On this base turns an arm that swings over a rescue boat's end; it closes a deck hatch, 86 x 47 mm, centred at y 26.5. One design serves bow and stern, 240 a year, in spray. From the axis's foot on deck (x toward the driven lever, y inboard), the axis is at z 24. A standard servo, case 40.4 x 20, screws on at x 7.1, y −14.65 and 34.85; its lead goes below. An 8 mm bush sits between x −32 and −38. M3 screws, with sealing washers under their heads, hold down at (±35, −14) and (±32, 56), inside a foam seal 4 wide, 3 thick. Domes of inner radius 58 about (0, 20), open low inboard, the stern one with a flat inner wall at y −30, screw on at (±44, 23, 22) or (±22, 46, 11). Rubber stops, 8 x 7 x 5, top out at z 8.8 at (±24.5, −20.5). Loads: servo 0.9 N m, bearings 65 N, stops 40 N each.

Hatch, servo mount, bearing and dome lugs must keep their places to each other, so I make them one piece. It is printed in PA12, since 240 a year would not repay a mould with this many cores.

Four feet stand on the deck round the hold-down screws. The rim's underside is 2 mm up, so the feet squeeze the 3 mm seal by 1 mm however hard the screws are turned. Below, the base is hollowed to a 2 mm floor, with ribs left under uprights, screws and stops.

The servo sits between two posts 40.9 mm apart, joined by a low web. The bush's cheek is 6 mm thick and 20 mm wide at its root: 65 N x 19 mm over 400 mm³ makes 3 MPa. The rubber stops sit in pockets 1.2 mm deep. A well of 10 x 4 mm passes the servo's lead and is deep enough to be potted. Both sets of dome screw points are on every cradle.

The model, in CadQuery:

```python
"""Rocker cradle."""

import math

import cadquery as cq

BOND = 0.1
M3_CLEAR = 3.4
GASKET, GASKET_W, GASKET_SQUEEZE = 3, 4, 1  # the foam seal's thickness, width and squeeze
PIVOT_H = 24
DOME_R = 60
DOME_WALL = 2
DOME_Y = 20
STERN_DOME_FLAT = -32
STERN_SLOT = (16, 28)
BASE_END = (100, 82)  # width and y of the base's square end
BASE_FEET = 1
BASE_TOP = 5
HATCH_SCREWS = [(s * x, y) for x, y in ((35, -14), (32, 56)) for s in (1, -1)]
LEAD_WELL = (-12, 16)
WELL = (10, 4)
WELL_FOOT = -4
LUG_X, LUG_Y, LUG_Z = 44, 23, 22  # the bow dome's screws
TAB_Y, TAB_Z = 46, 11  # the stern dome's screws, reached through its slots
LEVER_X = 22.5
CHEEK_X = (32, 38)
BUSH_D = 8
BUFFER, BUFFER_AT, BUFFER_TOP = (8, 7, 5), (24.5, -20.5), 8.8  # rubber blocks on which the lowered levers land
SERVO_W = 20
SERVO_SPLINE = 15.4
SERVO_HOLES = [(x, y) for x in (-34.85, 14.65) for y in (-5, 5)]
SERVO_POSTS = [(-39, -30.55), (10.35, 19)]  # along its case, on each side of a window of 40.9
SIDES = (1, -1)


def block(x, y, z):
    """A box between the given pairs of coordinates."""
    x, y, z = sorted(x), sorted(y), sorted(z)
    return cq.Workplane("XY", origin=(x[0], y[0], z[0])).box(
        x[1] - x[0], y[1] - y[0], z[1] - z[0], centered=False
    )


SERVO_X = LEVER_X - SERVO_SPLINE  # the driven lever's inner face lies level with the end of the servo's spline
ROCKER_SERVO = cq.Plane((SERVO_X, 0, PIVOT_H), (0, -1, 0), (1, 0, 0))
TABS = [(s * sum(STERN_SLOT) / 2, TAB_Y) for s in SIDES]
BUFFERS = [(s * BUFFER_AT[0], BUFFER_AT[1]) for s in SIDES]


def base_outline(z, inset=0.0):
    r = DOME_R - DOME_WALL - 0.8 - inset
    y = STERN_DOME_FLAT + DOME_WALL + 0.5 + inset
    x = math.sqrt(r**2 - (y - DOME_Y) ** 2)
    return (
        cq.Workplane("XY", origin=(0, 0, z))
        .moveTo(-x, y)
        .lineTo(x, y)
        .threePointArc((0, DOME_Y + r), (-x, y))
        .close()
    )


plate = BASE_TOP - GASKET + GASKET_SQUEEZE
square_end = (
    cq.Workplane("XY", origin=(0, 0, BASE_TOP))
    .center(0, (BASE_END[1] + DOME_Y) / 2)
    .rect(BASE_END[0], BASE_END[1] - DOME_Y)
    .extrude(-plate)
    .edges("|Z")
    .fillet(1)
)
body = base_outline(BASE_TOP).extrude(-plate).union(square_end)
body = body.union(base_outline(BASE_TOP, GASKET_W + 0.3).extrude(BASE_FEET - BASE_TOP))  # the gasket lies round this step

# hollowed from below, between ribs under the uprights, the screws and the buffers
depth = BASE_TOP - DOME_WALL
hollow = (
    base_outline(0, GASKET_W + 2)
    .extrude(depth)
    .cut(
        cq.Workplane("XY")
        .pushPoints([(0, HATCH_SCREWS[0][1]), (0, HATCH_SCREWS[2][1])])
        .rect(2 * DOME_R, 8)
        .extrude(depth)
    )
    .cut(
        cq.Workplane("XY")
        .pushPoints([(SERVO_X - 4.5, 0), (-sum(CHEEK_X) / 2, 0)])
        .rect(9, 4 * DOME_R)
        .extrude(depth)
    )
    .cut(
        cq.Workplane("XY")
        .pushPoints(BUFFERS)
        .rect(BUFFER[0] + 2 * DOME_WALL, 2 * BUFFER[1])
        .extrude(depth)
    )
)
body = body.cut(hollow)

screws = cq.Workplane("XY").pushPoints(HATCH_SCREWS)
body = body.union(screws.circle(3.5).extrude(BASE_FEET))
body = body.cut(
    cq.Workplane("XY").pushPoints(HATCH_SCREWS).circle(M3_CLEAR / 2).extrude(BASE_TOP)
)


def well(wall):
    """The lead's well, grown by a wall."""
    return (
        cq.Workplane("XY", origin=(*LEAD_WELL, WELL_FOOT))
        .rect(WELL[0] + 2 * wall, WELL[1] + 2 * wall)
        .extrude(BASE_TOP - WELL_FOOT)
        .edges("|Z")
        .fillet(1 + wall)
    )


body = body.union(well(DOME_WALL)).cut(well(0))

for a, b in SERVO_POSTS:
    body = body.union(block((SERVO_X - 9, SERVO_X), (-a, -b), (BASE_TOP, PIVOT_H + SERVO_W / 2)))
body = body.union(
    block(
        (SERVO_X - 3, SERVO_X),
        (-SERVO_POSTS[0][0], -SERVO_POSTS[1][1]),
        (BASE_TOP, PIVOT_H - SERVO_W / 2 - 0.25),
    )
)
body = body.cut(cq.Workplane(ROCKER_SERVO).pushPoints(SERVO_HOLES).circle(1.4).extrude(-9))

# idler cheek
cheek = (
    cq.Workplane("YZ", origin=(-CHEEK_X[1], 0, 0))
    .moveTo(-10, BASE_TOP)
    .lineTo(10, BASE_TOP)
    .lineTo(7, PIVOT_H)
    .threePointArc((0, PIVOT_H + 7), (-7, PIVOT_H))
    .close()
    .moveTo(0, PIVOT_H)
    .circle(BUSH_D / 2 + BOND)
    .extrude(CHEEK_X[1] - CHEEK_X[0])
    .faces(">X")
    .edges("%CIRCLE")
    .edges(cq.selectors.RadiusNthSelector(0))
    .chamfer(0.5)
)
body = body.union(cheek)

# the buffers' seats
seats = (
    cq.Workplane("XY", origin=(0, 0, BUFFER_TOP - BUFFER[2]))
    .pushPoints(BUFFERS)
    .rect(BUFFER[0] + 2 * BOND, BUFFER[1] + 2 * BOND)
    .extrude(BUFFER[2])
    .edges("|Z")
    .fillet(1.5 + BOND)
)
body = body.cut(seats)

for s in SIDES:
    body = body.union(
        block((s * (LUG_X - 3.5), s * (LUG_X + 3.5)), (LUG_Y - 8, LUG_Y), (BASE_TOP, LUG_Z + 3.5))
    )
body = body.cut(
    cq.Workplane("XZ", origin=(0, LUG_Y, 0))
    .pushPoints([(s * LUG_X, LUG_Z) for s in SIDES])
    .circle(2.3 / 2)
    .extrude(9)
)

tabs = cq.Workplane("XY", origin=(0, 0, TAB_Z))
body = body.union(tabs.pushPoints(TABS).circle(3.5).extrude(BASE_FEET - TAB_Z))
body = body.cut(
    cq.Workplane("XY", origin=(0, 0, TAB_Z)).pushPoints(TABS).circle(1.15).extrude(-8.2)
)

result = body
```
